The back half of a pipette's handle closes over motor and battery and carries the finger rest. Millimetres; heights from the grip's foot, depths behind its axis.

The front half meets it near the axis; in the head the seam runs back to depth 24 at height 157, then forward to 19.5 at the top. The front half has a lip 1 thick, 1 inside the skin, that reaches 0.9 past the seam. Its bosses for 2.2 screws end at x ±11, height 79.5, depth -9.5, and x ±13, 167.5, 23.

The rest, 15.2 wide, bears at depth 15. It has two 4 mm studs, 5 apart; the upper one moves between heights 87 and 95. A 31 N spring clamps it to a plate, 9.4 wide and 26.6 long, 2.6 further in. It may be pushed up with 40 N.

The drive's 25.6 flange lies at 48.5 to 51. Below it the drive's round chassis is 15.9 across at height 7 and 16.7 under the flange; above it stands a 20 motor.

The face leans back 27° from height 122, depth -9.5. The battery door seats 25.5 behind it, from 4 up; two tabs reach 1.8 lower, and a latch hooks 57.2 up, 18.5 behind. The circuit board's back lies 8.5 behind the face and needs backing just below a key's switch, 9 to 12 down the face from that height.

A 25.2 collar closes the foot. Make 10,000 yearly.

The finger rest and the battery door set most of this shell's shape. It is injection moulded in PC-ABS with 2 mm walls.

For the rest there is a flat track, 15.6 mm wide and 2.6 mm thick. Its slot is 4.3 mm wide and 17 mm long, so two 4 mm studs 5 mm apart can travel 17 - 5 - 4 = 8 mm before the slot's ends stop them. If a stud is pushed against an end with 40 N, the bearing stress is 40 / (4 x 2.6) = 3.8 MPa, which is low for PC-ABS.

The door's tabs hook behind a ledge, and a 1.5 mm rib between them centres the door. At the top, a block 3 mm thick gives the latch its edge.

Ribs lie above and below the drive's flange. The four screw heads sit in 4.7 mm wells on 2 mm of plastic, reached from behind. A rebate along the seam takes the front half's lip, and the foot ends in half of a grooved neck for the collar.

CAD program (CadQuery, mm):

```python
"""Rear shell. Heights (z) count from the end of the pipette's tip, 164 below the grip's foot; y is the depth behind the axis. Key, board, door and latch are placed in HEAD's frame instead: y up the face, z out of it."""

import math
import cadquery as cq

TILT = 27
LEAN = math.tan(math.radians(TILT))
HEAD = cq.Plane((0, -9.5, 286), (1, 0, 0), (0, -1, LEAN))

GRIP_Z, RIDGE_Y, TOP_FALL = 164, 19.5, 19  # the flat top falls to the rear from its ridge; the seam runs forward to that ridge, so that the shells draw
ROWS = [  # height, half width, seam, back, squareness, top
    (GRIP_Z, 13.9, 0, 13.9, 0, 0),
    (176, 14.6, 0, 14.2, 0, 0),
    (194, 16.2, 0, 14.8, 0, 0),
    (212, 17.8, 0, 15.8, 0, 0),
    (228, 18.4, 0, 17, 0.05, 0),
    (243, 18.4, -1, 17, 0.1, 0),
    (254, 17.6, -3, 13.5, 0.15, 0),
    (264, 17.5, -2.5, 13.5, 0.25, 0),
    (272, 17.9, 0, 17.5, 0.45, 0),
    (281, 18.8, 7.5, 25, 0.9, 0),
    (294, 20.7, 16, 32.5, 1, 0),
    (310, 21.6, 22.6, 39.3, 1, 0.15),
    (323, 21.6, 24.5, 41.8, 1, 0.7),
    (331, 21.3, 21, 43.6, 1, 1),
    (334, 21, RIDGE_Y, 44.4, 1, 1),
    (335.6, 20.5, RIDGE_Y, 44.3, 1, 1),
    (336.4, 17, RIDGE_Y, 42.8, 1, 1),
    (337.1, 11, RIDGE_Y, 40, 1, 1),
    (337.4, 5, RIDGE_Y, 36, 1, 1),
]
ROUND = [(math.cos(math.radians(a)), math.sin(math.radians(a))) for a in range(0, 91, 10)]
SQUARE = [(1, 0), (0.99, 0.2), (0.96, 0.4), (0.905, 0.58), (0.825, 0.73), (0.715, 0.85), (0.57, 0.935), (0.4, 0.98), (0.2, 0.997), (0, 1)]
SHOULDERED = [(1, 0), (0.993, 0.18), (0.985, 0.36), (0.97, 0.52), (0.915, 0.65), (0.77, 0.79), (0.58, 0.895), (0.39, 0.958), (0.2, 0.99), (0, 1)]  # the rear half at the top
WALL, LIP, SEAM_GAP = 2, 0.9, 0.1
CLEAR = 2.4
BOSS = 4.6
SPOT = 4.7
SHELL_SCREWS = [(x * side, y, z) for x, y, z in ((11, -9.5, 243.5), (13, 23, 331.5)) for side in (-1, 1)]  # where the bosses meet
SCREW_SEAT = 2
OVAL_Y = -7
BOARD_TOP, BOARD_T = -7.5, 1
BOARD_BACK = BOARD_TOP - BOARD_T
PROP_Y = OVAL_Y - 5.2
DOOR_Y, DOOR_Z, TAB_Z = 4, -25.5, -28  # the door also opens a bay for two fingers round the battery's plug
HATCH_HALF = [(16.8, 38), (17.4, 45.5), (16.2, 50.5), (12.7, 58.9)]  # the opening under the door, cut back to a blunt edge
TAB_T = 1.3
CATCH_Y = 57.2
CATCH_Z = -18.5
CATCH_T = 3
TRACK_Y, TRACK_T, REST_Z, REST_TRAVEL = 15, 2.6, 252, 8
REST_HALF = 7.6
CLAMP_Z, STUD_GAP = 7, 5  # clamped high up, the rest cocks and locks under a load on its hook
STUD_D = 4
SHUTTER_W = 9.4
FLANGE_T = 2.5
MOTOR_Z = 215
RIB_T, GUIDE_Z = 1.6, 171
RIBS = [(GUIDE_Z, 40, 0.3, 8.1), (MOTOR_Z - FLANGE_T - RIB_T, 40, 2.6, 8.6), (MOTOR_Z, 15, 5, 10.3)]


def mix(a, b, t):
    return [p + (q - p) * t for p, q in zip(a, b)]


def faired(rows, steps=12):
    """Close rows on the smooth curve that the given ones control."""
    knots = [rows[0], *(mix(a, b, 0.5) for a, b in zip(rows[1:-2], rows[2:-1])), rows[-1]]
    spans = zip(knots, rows[1:-1], knots[1:])
    return [mix(mix(a, b, k / steps), mix(b, c, k / steps), k / steps) for a, b, c in spans for k in range(steps)] + [rows[-1]]


FINE = faired(ROWS)


def row_at(z):
    k = min(max(sum(r[0] <= z for r in FINE), 1), len(FINE) - 1)
    return mix(FINE[k - 1], FINE[k], (z - FINE[k - 1][0]) / (FINE[k][0] - FINE[k - 1][0]))


def seam_y(z):
    return row_at(z)[2]


def stations(inset=0):
    """The rows of the housing's skin, or of a surface that lies inset under it."""
    rows = []
    for z, *_ in FINE[::2]:
        z -= inset
        near = [(row_at(z + inset * math.sin(a)), inset * math.cos(a)) for a in map(math.radians, range(-90, 91, 3))]
        square, top = row_at(z)[4:]
        z -= top * inset ** 2 / 8  # the top is thicker, for its lip
        rows.append((z, min(r[1] - d for r, d in near), seam_y(z), min(r[3] - d for r, d in near), square, top))
    return rows


def skin(inset=0):
    """The rear half of the housing as a solid; an inset one reaches past the seam."""
    sections = []
    for z, half, seam, back, square, top in stations(inset):
        rim = seam + SEAM_GAP / 2 - 0.6 * inset
        deep, fall = back - rim, top * math.tan(math.radians(TOP_FALL))
        quarter = [mix(mix(a, b, square), c, top) for a, b, c in zip(ROUND, SQUARE, SHOULDERED)]
        points = [
            cq.Vector(half * u, rim + deep * v, z - fall * (rim + deep * v - seam))
            for u, v in quarter + [(-u, v) for u, v in quarter[-2::-1]]
        ]
        ways = [cq.Vector(-0.035 * half, way * deep, -way * deep * fall) * quarter[1][1] for way in (1, -1)]
        arch = cq.Edge.makeSpline(points, ways, parameters=list(range(len(points))), scale=False)
        sections.append(cq.Wire.assembleEdges([arch, cq.Edge.makeLine(points[-1], points[0])]))
    return cq.Workplane(obj=cq.Solid.makeLoft(sections))


def along_seam(y0, y1, z0):
    """A band between two offsets from the seam, above z0."""
    heights = [z0, z0 + 2, *(r[0] for r in stations()[2:-18:2] if r[0] > z0 + 3), *(ROWS[-1][0] + 4 * k for k in range(5))]
    a, b = ([(seam_y(min(z, ROWS[-1][0])) + y, z) for z in heights] for y in (y0, y1))
    return (
        cq.Workplane("YZ")
        .spline(a)
        .lineTo(*b[-1])
        .spline(b[-2::-1], includeCurrent=True)
        .close()
        .extrude(40, both=True)
    )


def tongue(play=0.0):
    """What the front shell's lip encloses; with play, the rear shell's rebate."""
    return skin(WALL / 2 - play).intersect(along_seam(-2, LIP, GRIP_Z + 3 - 4 * play))


def cone(start, end, d, draft=0.0):
    """A pin, boss or hole of diameter d at its start, widening toward its end."""
    start = cq.Vector(*start)
    way = cq.Vector(*end) - start
    if not draft:
        return cq.Solid.makeCylinder(d / 2, way.Length, start, way)
    return cq.Solid.makeCone(d / 2, d / 2 + way.Length * math.tan(math.radians(draft)), way.Length, start, way)


def pad(plane, width, height, depth, draft=0.0, corner=0.0):
    """A rectangular block that stands on a plane and widens away from it."""

    def outline(grow):
        sketch = cq.Sketch().rect(width + 2 * grow, height + 2 * grow)
        return sketch.vertices().fillet(corner + grow) if corner else sketch

    end = outline(abs(depth) * math.tan(math.radians(draft))).moved(cq.Location((0, 0, depth)))
    return cq.Workplane(plane).placeSketch(outline(0), end).loft(ruled=True)


def upright(y, z, x=0):
    """A plane that faces forward."""
    return cq.Plane((x, y, z), (1, 0, 0), (0, -1, 0))


def head_level(z, y=0, x=0):
    """A plane parallel to the head, placed in the head's own coordinates."""
    return cq.Plane(HEAD.toWorldCoords((x, y, z)), HEAD.xDir, HEAD.zDir)


def both_sides(half):
    """The corners of a symmetric outline, from those of its right half."""
    return [*half, *[(-x, y) for x, y in half[::-1]]]


def ribs():
    """The ribs that hold the chassis."""
    seats = cq.Workplane()
    for z, width, start, radius in RIBS:
        rib = pad(upright(start, z + RIB_T / 2), width, RIB_T - 0.28, -22, 0.6)
        seats = seats.union(rib.cut(cone((0, 0, z - 0.5), (0, 0, z + RIB_T + 0.5), 2 * radius)))
    return seats


def spigot():
    """Half of the neck over which the collar snaps; for a repair, the collar is prised off."""
    return (
        cq.Workplane("XZ")
        .polyline([(11.25, 158), (12.2, 158), (12.55, 159.8), (12.55, 161.3), (12.2, 161.4), (12.2, 163), (12.55, 163.3), (12.55, GRIP_Z + 1.8), (11.25, GRIP_Z + 1)])
        .close()
        .revolve(360, (0, 0, 0), (0, 1, 0))
        .intersect(pad(upright(0.15, GRIP_Z), 40, 40, -20))
    )


def screw_well(x, y, z):
    return cone((x, y + SCREW_SEAT, z), (x, y + 32, z), SPOT, 0.6)


def track(y, depth, grow=0.0):
    return pad(upright(y, REST_Z + 1.5), 2 * REST_HALF + 0.4 + 2 * grow, 28 + 2 * grow, depth, 2, 3 + grow)


def board_rib(x, y, reach, section=(1.2, 3.2)):
    """A rib that backs the board from y upward."""
    face = BOARD_BACK - 0.1
    foot = HEAD.toWorldCoords((x, y, face))
    rib = pad(upright(foot.y - 2, foot.z + section[1] / 2, x), *section, -reach, 0.6)
    return rib.cut(pad(head_level(face, y, x), 20, 20, 5))


edge = HEAD.toWorldCoords((0, CATCH_Y, CATCH_Z))
tabs = HEAD.toWorldCoords((0, DOOR_Y - 3, TAB_Z))
catch = (
    pad(upright(edge.y - 1, edge.z + CATCH_T / 2), 8, CATCH_T, -12, 0.6)
    .cut(pad(head_level(CATCH_Z, CATCH_Y), 20, 20, 10))
)
ledge = (
    pad(upright(tabs.y - 1, tabs.z + 4), 16, 8, -12, 1)
    .cut(pad(head_level(TAB_Z, DOOR_Y), 30, 30, 10))
    .union(pad(upright(tabs.y - 2, tabs.z + 4.1), 1.5, 8, -12, 0.6))  # centres the door between its tabs
    .cut(pad(head_level(TAB_Z + TAB_T, DOOR_Y), 30, 30, 10))
)
outline = cq.Wire.makePolygon([HEAD.toWorldCoords((x, y, DOOR_Z - 0.2)) for x, y in both_sides(HATCH_HALF)], close=True)
outline = outline.fillet2D(1, outline.Vertices())
hatch = cq.Solid.extrudeLinear(outline, [], cq.Vector(0, -2, 0))

room = skin(WALL)
for feature in (ribs(), board_rib(0, PROP_Y, 28), catch, ledge, track(TRACK_Y - TRACK_T, -10, 1.5)):
    room = room.cut(feature)
for x, y, z in SHELL_SCREWS:
    room = room.cut(cone((x, y, z), (x, y + 30, z), SPOT + 2.2, 0.6))

stud_slot = (
    cq.Workplane(upright(TRACK_Y + 1, REST_Z + CLAMP_Z - (STUD_GAP + REST_TRAVEL) / 2))
    .slot2D(REST_TRAVEL + STUD_GAP + STUD_D, STUD_D + 0.3, 90)
    .extrude(TRACK_T + 2)
)
shell = (
    skin()
    .union(track(TRACK_Y, 4.4, -0.2))
    .cut(tongue(0.1))
    .cut(room)
    .union(spigot())
    .union(board_rib(0, PROP_Y, 16))
    .cut(track(TRACK_Y, -8))
    .cut(pad(upright(TRACK_Y - TRACK_T, REST_Z + 0.5), SHUTTER_W + 0.6, 36, 4, 2, 2))
    .cut(stud_slot)
    .cut(pad(head_level(DOOR_Z, DOOR_Y + 30), 60, 60, -20, -3))
    .cut(hatch)
)
for x, y, z in SHELL_SCREWS:
    shell = (
        shell.union(cone((x, y, z), (x, seam_y(z) + 3, z), SPOT + 2.2, 0.6))
        .cut(screw_well(x, y, z))
        .cut(cone((x, y - 1, z), (x, y + SCREW_SEAT + 1, z), CLEAR))
    )
for x, y, z in SHELL_SCREWS[2:]:
    shell = shell.cut(cone((x, y, z), (x, RIDGE_Y, z), BOSS + 0.2, 1))  # room for the front shell's upper bosses

result = shell
```
